Please design the bottom member on each side of a cage that holds a robot's fertilizer spreaders. The cage comes off the robot, and then it stands on these two members, in the worst case with full bins: 167 kg in all, perhaps with a stone under one of them. Its centre of mass is then about 90 mm ahead of the cage's rear face and 670 mm above the ground, and the bins' top is 920 mm up. Empty, the cage weighs 67 kg, with its centre of mass about 100 mm ahead of the rear face.

Measure lengthwise from the cage's rear face. An upright post of 25 mm square tube stands at that face. At the front, a tube of the same size comes down at 52.5° to the ground, and its outer face meets the ground side 215 mm ahead of the rear face. Two cross tubes, also 25 mm square, butt against the inner side, centred at 12.5 and 187 mm. The crop passes just underneath, so nothing may hang lower than the member itself. Expect mud and fertilizer. 60 a year.

Standing on the ground, each side carries half of 167 kg, or 820 N. A stone under the middle makes that a bending load over 196 mm: 820 x 0.196 / 4 = 40 N m. Square tube of 25 x 2 has 1,230 mm³ and sees 33 MPa. It could be lighter for strength alone, but this size meets all four neighbours flush and leaves a flat, smooth underside above the crop.

Strong enough, the pair still doesn't stand safely, with full bins or empty ones. Only 90 mm of foot lies behind the centre of mass, so the cage tips backward at atan(90 / 670) = 7.7°, or at a push of 1,640 x 90 / 920 = 160 N at the bins' top, and a stone makes it worse. With empty bins a smaller push will do: 660 x 100 / 920 = 72 N. Before it is stood on the ground, full or empty, each member must be strapped to a lengthwise bearer that reaches 200 mm past both its ends. The two loose bearers are asked of the cage's designer, to go with every cage: steel tube of 40 x 40 x 2, 615 mm long, each with two 25 mm ratchet straps without hooks, good for 2.5 kN. They lift the cage by 40 mm and raise the limits to atan(290 / 710) = 22° and 1,640 x 290 / 960 = 495 N with full bins, and the push with empty ones to 660 x 300 / 960 = 206 N.

When the full cage is about to tip backward, each bearer carries 820 N at its rear end: 820 x 0.2 = 164 N m, or 47 MPa in its 3,500 mm³. The front strap, 160 mm ahead of the rear face, then holds 164 / 0.16 = 1,030 N. The member suits the bearers with its flat underside and with 149 mm between the cross tubes, where both straps go round it. The bearers come off again before the robot drives, and the model below holds only the member itself.

Both ends are mitred at half their corner: 45° at the upright post, 26.25° at the slanting tube. The cut faces then match, the tube's inside is closed against mud, and no end sticks out to catch leaves. The ground side is 215 mm long, the middle line 196.

The cross tubes butt against the side, so there is nothing to drill. Two saw cuts in S235 stock make the piece, and it is coated after welding.

The model, in CadQuery:

```python
"""Cage runner. The origin is the middle of its middle line, +x points to the rear and +y up; the cage's rear face is at x = 110.7."""

import math
import cadquery as cq

TUBE = 25
TUBE_WALL = 2
CAGE_FRONT = 653
CAGE_REAR = 967
CAGE_Z = 263
KNEE_Z = 392
HEEL_X = 752

KNEE = math.degrees(math.atan2(HEEL_X - CAGE_FRONT, KNEE_Z - CAGE_Z))

# a positive mitre makes the +y side longer
front, rear = (math.tan(math.radians(a)) for a in (KNEE / 2 - 45, -45))

# length of the middle line
length = CAGE_REAR - HEEL_X + TUBE / 2 * (front + rear)

# A hollow section along x
bore = (
    cq.Workplane("YZ")
    .rect(TUBE - 2 * TUBE_WALL, TUBE - 2 * TUBE_WALL)
    .extrude(length / 2 + TUBE, both=True)
    .edges("|X")
    .fillet(TUBE_WALL / 2)
)
tube = (
    cq.Workplane("YZ")
    .rect(TUBE, TUBE)
    .extrude(length / 2 + TUBE, both=True)
    .edges("|X")
    .fillet(1.5 * TUBE_WALL)
    .cut(bore)
)

# side view between the two mitres, taller and wider than the tube
side = (
    cq.Workplane("XY")
    .polyline([
        (-length / 2 + TUBE * front, -TUBE),
        (length / 2 - TUBE * rear, -TUBE),
        (length / 2 + TUBE * rear, TUBE),
        (-length / 2 - TUBE * front, TUBE),
    ])
    .close()
    .extrude(TUBE, both=True)
)

result = tube.intersect(side)
```
